- Three per carrier, 4,500 a year: each pushes a microplate against fixed ribs and holds it down on a shaker.
- Datum: the clip's M3 screw on its seat; x points away from the plate's centre.
- Plate edge at x 5.0 ±0.25, when seated. Its flange runs from 2.4 to 4.8 mm above the seat; other plates have flanges up to 7.6 mm high.
- The plate comes down from above and must push the clip aside. Inserting or removing it may take 20 N over all three clips.
- Push on the seated plate: about 5 N.
- The plate's floor is 2.2 mm above the seat, and the clip's foot and screw head lie under it. They lie in a bay in that floor, 13 mm wide, which ends at x -4.5 with 3.1 mm corner radii.
- Behind the clip a wall stands at x 9.9; the notch is 13.4 mm wide.
- 100 °C, wiped with ethanol.

There are only 5 mm between plate edge and wall, too little for a soft straight spring. A hairpin folds the length upwards instead: an upright by the wall, a tight bend at 22.2 mm, and a 14 mm inner leg coming back down.

The inner leg leans 13° towards the plate, so a descending flange pushes it aside. At the knee the strip turns back by 20°, which leaves the free toe, 3 mm long, at a 7° slope. The seated plate turns it about 10° further, so it slopes 17° over the flange's top edge and gives 4.6 x tan 17° = 1.4 N downwards. Taller flanges are held by the knee, through friction.

The strip is 301 spring stainless, 12 mm wide and 0.35 mm thick. At the hairpin 4.6 N on a 17.4 mm arm gives about 325 MPa, modest for this steel. The 4.6 N itself should be checked on samples.

The push comes from the hairpin's bend. At 175° the free clip stands almost as it does against a seated plate: its toe is pushed back only 0.3 mm, and at about 0.5 mm per newton it gives 0.6 N, not 5 N. So the hairpin is bent to 167°, and the plate pushes the toe back 2.3 mm, for about 4.6 N. The free knee then reaches 0.4 mm over the screw's head, so it is held back while the screw goes in.

It is laser-cut and then formed, with 1.6 mm inside radii. The thin foot leaves room for a low button-head screw beneath the plate. The two corners at the foot's end are cut to a 2 mm radius and clear the bay's rounded corners by 0.5 mm. Square ones run 0.24 mm into them, and the clip can't lie flat on its seat.

The model, in OpenSCAD:

```openscad
// Plate clip. Foot, upright, hairpin, inner leg, knee and toe; origin under its screw, +x away from the plate.

$fn = 96;
eps = 0.01;

M3_CLEAR = 3.4;
CLIP_W = 12;
CLIP_T = 0.35;
CLIP_R = 1.6;
CLIP_H = 22.2;
CLIP_FOOT = 9.5;
CLIP_TAIL = 3.5;
CLIP_CORNER = 2;  // radius at the foot's end, to clear the bay's corners
CLIP_LEG = 14;
CLIP_LEAN = 5;  // about as it stands against a seated plate
CLIP_FREE = 8;  // degrees that the free hairpin opens beyond that, for the preload
CLIP_KNEE = 20;
CLIP_TOE = 3;
CLIP_BENDS = [
    [90, CLIP_H - 2 * (CLIP_R + CLIP_T)],
    [180 - CLIP_LEAN - CLIP_FREE, CLIP_LEG],
    [CLIP_KNEE, CLIP_TOE]
];  // each angle, and the leg after it

r = CLIP_R + CLIP_T / 2;

// Centreline from point p with heading a: [point, heading] at each step of the bends, then the tip
function run(p, a, i = 0) =
    i == len(CLIP_BENDS) ? [[p, a]] :
    let (
        angle = CLIP_BENDS[i][0],
        length = CLIP_BENDS[i][1],
        n = ceil($fn * angle / 360),
        c = p + r * [-sin(a), cos(a)],
        b = a + angle,
        bend = [for (k = [0 : n]) let (h = a + angle * k / n) [c + r * [sin(h), -cos(h)], h]]
    )
    concat(bend, run(bend[n][0] + length * [cos(b), sin(b)], b, i + 1));

// One face of the strip, at distance d to the left of the centreline
function side(path, d) = [for (s = path) s[0] + d * [-sin(s[1]), cos(s[1])]];

module profile() {
    path = concat(
        [[[-CLIP_TAIL, CLIP_T / 2], 0]],
        run([CLIP_FOOT - CLIP_R - CLIP_T, CLIP_T / 2], 0)
    );
    outer = side(path, -CLIP_T / 2);
    inner = side(path, CLIP_T / 2);
    polygon(concat(outer, [for (i = [len(inner) - 1 : -1 : 0]) inner[i]]));
}

// What is cut off one corner of the foot's end
module corner() {
    translate([-CLIP_TAIL, CLIP_W / 2, -eps])
        linear_extrude(height = 2 * CLIP_T + eps)
            difference() {
                translate([-eps, -CLIP_CORNER])
                    square(CLIP_CORNER + eps);
                translate([CLIP_CORNER, -CLIP_CORNER])
                    circle(r = CLIP_CORNER);
            }
}

module clip() {
    difference() {
        rotate([90, 0, 0])
            linear_extrude(height = CLIP_W, center = true)
                profile();
        translate([0, 0, -eps])
            cylinder(r = M3_CLEAR / 2, h = 2 * CLIP_T + eps);
        for (s = [0, 1])
            mirror([0, s, 0])
                corner();
    }
}

clip();
```
